Inside a small speaker robot, one piece must close the loudspeaker's airtight chamber and carry the battery and main board above it, hanging from the body shell. Taking the chamber's rim as z 0 on its centre line, front toward −y: the rim runs from radius 25.6 to 27.4, with a 1.6 mm key inside at the front; the shell's four posts end at z 23 at (±25, −17.5) and (±19.6, 23.4), for 2.5 × 30 mm screws from below, and its 0.9 mm guide ribs stand in line with them from radius 34.4 outward; the board's underside is at z 15, with 2 mm screws at (±29.5, −10.5) and (12.5, −30); the 42 × 25 × 10 mm cell, in foam, is centred at y −14.5. A 4.25 × 3 mm speaker plug passes at (−18, 9.5), a wider lead and cooling air pass at the left edge, lifting pulls up to 26 N, and 10,000 a year serve indoors.

I make the lid an ABS plate 2 mm thick and 71 mm across, injection moulded in a straight pull with all posts upright. A tongue 2 mm deep enters the chamber with 0.15 mm of gap for glue, and a notch in it finds the key.

All seven screw holes lie outside the chamber's wall. They therefore cannot leak its air, and the long screws are reached from below. The four tall posts rise to z 23 and leave 7 mm of each 30 mm screw in the shell. The board's posts have only 6 mm of pilot hole for thread and are cored from below, which avoids thick plastic.

Four edge notches leave 0.2 mm each side of the guide ribs and open into funnels at the top, where the ribs enter. Low fences keep the cell from sliding. The lead hole is 5.6 mm, just over the plug's 5.2 mm diagonal, and is sealed afterwards.

The model, in build123d:

```python
"""Chamber lid. The chamber's rim lies at z 31 here, so every height is 31 mm more than in the brief."""

import math
from build123d import *

WALL = 2
DRAFT, STRAIGHT_PIN = 0.6, 5.2  # degrees on bosses and ribs; the depth of hole that goes without
BOWL_R = 40
PILOT, CLEAR, BOSS, GRIP = 1.6, 2.3, 4.5, 6  # the grip is the pilot's depth in a long, cored post
BIG_CLEAR = 2.8
BIG_BOSS = 5.5
RIB, ROOT = 1.2, 0.5  # thickness of ribs, and the round in inside corners
CHAMBER_R = 27.4
CHAMBER_WALL = 1.8
LID_Z = 31
LID_R, TONGUE_H, TONGUE_T, CHAMBER_KEY = 35.5, 2, 1.3, 1.6
LID_TOP = LID_Z + WALL
LID_NOTCH_R, LID_NOTCH_AZIMUTHS = 28.3, (229, 279)  # the way of the wider lead and of the cooling air
GUIDE_R, GUIDE_T, GUIDE_PLAY = 34.4, 0.9, 0.2  # four ribs in the body shell centre and clock the lid
SPEAKER_LEAD_AT, SPEAKER_LEAD_HOLE = (-18, 9.5), 5.6  # it passes the lead's plug
CHASSIS_SCREWS, CHASSIS_POST_Z = ((-25, -17.5), (25, -17.5), (-19.6, 23.4), (19.6, 23.4)), 54
CELL_SIZE = (42, 25, 10)
CELL_Y = -14.5
CELL_ROOM = 0.5
MAIN_Z = 46
MAIN_SCREWS = ((-29.5, -10.5), (29.5, -10.5), (12.5, -30))
CELL_Z = (LID_TOP + MAIN_Z - CELL_SIZE[2]) / 2  # between two foam pads, each squeezed by a quarter
DOWN = (Align.CENTER, Align.CENTER, Align.MAX)


def polar(r, azimuth):
    return r * math.sin(math.radians(azimuth)), -r * math.cos(math.radians(azimuth))


def turned(*corners):
    """A solid of revolution about z through (radius, height) corners; a third figure rounds its corner."""
    with BuildPart() as ring:
        with BuildSketch(Plane.XZ) as section:
            with BuildLine():
                Polyline(*[corner[:2] for corner in corners], close=True)
            make_face()
            for r, z, radius in (corner for corner in corners if len(corner) == 3):
                fillet(section.vertices().sort_by_distance((r, z))[0], radius)
        revolve(axis=Axis.Z)
    return ring.part


def taper(length):
    return abs(length) * math.tan(math.radians(DRAFT))


def boss(d, root, tip, at=(0, 0)):
    """An upright boss with draft, d across at its tip."""
    r = d / 2
    return Pos(*at) * turned((0, root), (r + taper(tip - root), root), (r, tip), (0, tip))


def post(d, root, tip, at):
    """A boss that stands on a flat wall with a rounded root."""
    foot, sunk = d / 2 + taper(tip - root), root - math.copysign(0.2, tip - root)
    return Pos(*at) * turned((0, sunk), (foot + 1.1 * ROOT, sunk), (foot + 1.1 * ROOT, root), (foot, root, ROOT), (d / 2, tip), (0, tip))


def pilot(d, mouth, floor, at=(0, 0)):
    """A cored hole with a lead-in at its mouth. A deep one has draft, and is d across a third of the way in."""
    lead, depth = math.copysign(0.3, floor - mouth), abs(floor - mouth)
    draw = taper(depth) if depth > STRAIGHT_PIN else 0
    return Pos(*at) * turned((0, mouth), (d / 2 + draw / 3 + 0.3, mouth), (d / 2 + draw / 3, mouth + lead), (d / 2 - 2 * draw / 3, floor), (0, floor))


def rib(length, width, root, tip, at=(0, 0), turn=0):
    """An upright rib with draft, length by width at its tip."""
    grow = 2 * taper(tip - root)
    with BuildPart() as web:
        with BuildSketch(Plane.XY.offset(root)):
            Rectangle(length + grow, width + grow)
        with BuildSketch(Plane.XY.offset(tip)):
            Rectangle(length, width)
        loft(ruled=True)
    return Pos(*at) * Rot(0, 0, turn) * web.part


def sector(inner, outer, start, end):
    """A part of a ring, from one azimuth to another."""
    with BuildSketch() as part_ring:
        Circle(outer)
        Circle(inner, mode=Mode.SUBTRACT)
        Polygon((0, 0), *[polar(2 * outer, start + (end - start) * k / 3) for k in range(4)], align=None, mode=Mode.INTERSECT)
    return part_ring.sketch


def guide_notch():
    """A notch for one of the body shell's guide ribs, on the +x side; its upper half is a funnel."""
    half, middle = GUIDE_T / 2 + GUIDE_PLAY, LID_Z + WALL / 2
    with BuildPart() as notch:
        with BuildSketch(Plane.YZ.offset(GUIDE_R - GUIDE_PLAY)):
            Polygon((-half, LID_Z), (half, LID_Z), (half, middle), (half + WALL / 2, LID_TOP), (-half - WALL / 2, LID_TOP), (-half, middle), align=None)
        extrude(amount=WALL)
    return notch.part


tongue, (long, wide, _) = CHAMBER_R - CHAMBER_WALL - 0.15, CELL_SIZE
with BuildPart() as lid:
    add(turned((tongue - TONGUE_T, LID_Z), (tongue - TONGUE_T + 0.05, LID_Z - TONGUE_H), (tongue - 0.3, LID_Z - TONGUE_H), (tongue - 0.05, LID_Z - TONGUE_H + 0.4), (tongue, LID_Z)))
    with Locations((0, -tongue, LID_Z)):
        Box(CHAMBER_KEY + 0.4, 6, TONGUE_H, align=DOWN, mode=Mode.SUBTRACT)
    with BuildSketch(Plane.XY.offset(LID_Z)) as plate:
        Circle(LID_R)
        add(sector(LID_NOTCH_R, BOWL_R, *LID_NOTCH_AZIMUTHS), mode=Mode.SUBTRACT)
        fillet(plate.vertices().filter_by(lambda v: v.X < 0), 1.5)
        with Locations(SPEAKER_LEAD_AT):
            Circle(SPEAKER_LEAD_HOLE / 2, mode=Mode.SUBTRACT)
    extrude(amount=WALL)
    add([Rot(0, 0, math.degrees(math.atan2(y, x))) * guide_notch() for x, y in CHASSIS_SCREWS], mode=Mode.SUBTRACT)
    add([post(BIG_BOSS, LID_TOP, CHASSIS_POST_Z, at) for at in CHASSIS_SCREWS])
    add([boss(BIG_CLEAR, LID_Z, CHASSIS_POST_Z, at) for at in CHASSIS_SCREWS], mode=Mode.SUBTRACT)
    add([post(BOSS, LID_TOP, MAIN_Z, at) for at in MAIN_SCREWS])
    add([pilot(PILOT, MAIN_Z, MAIN_Z - GRIP, at) for at in MAIN_SCREWS], mode=Mode.SUBTRACT)
    add([boss(CLEAR, LID_Z, MAIN_Z - GRIP, at) for at in MAIN_SCREWS], mode=Mode.SUBTRACT)  # cored from below
    out, fence = CELL_ROOM + RIB / 2, CELL_Z + 4  # the cell's pocket
    add([rib(RIB, wide / 4, LID_TOP, fence, (side * (long / 2 + out), CELL_Y + wide / 5)) for side in (-1, 1)])
    add(rib(long / 3, RIB, LID_TOP, fence, (0, CELL_Y - wide / 2 - out)))
    add([rib(long / 6, RIB, LID_TOP, fence, (side * long / 3, CELL_Y + wide / 2 + out)) for side in (-1, 1)])

result = lid.part
```
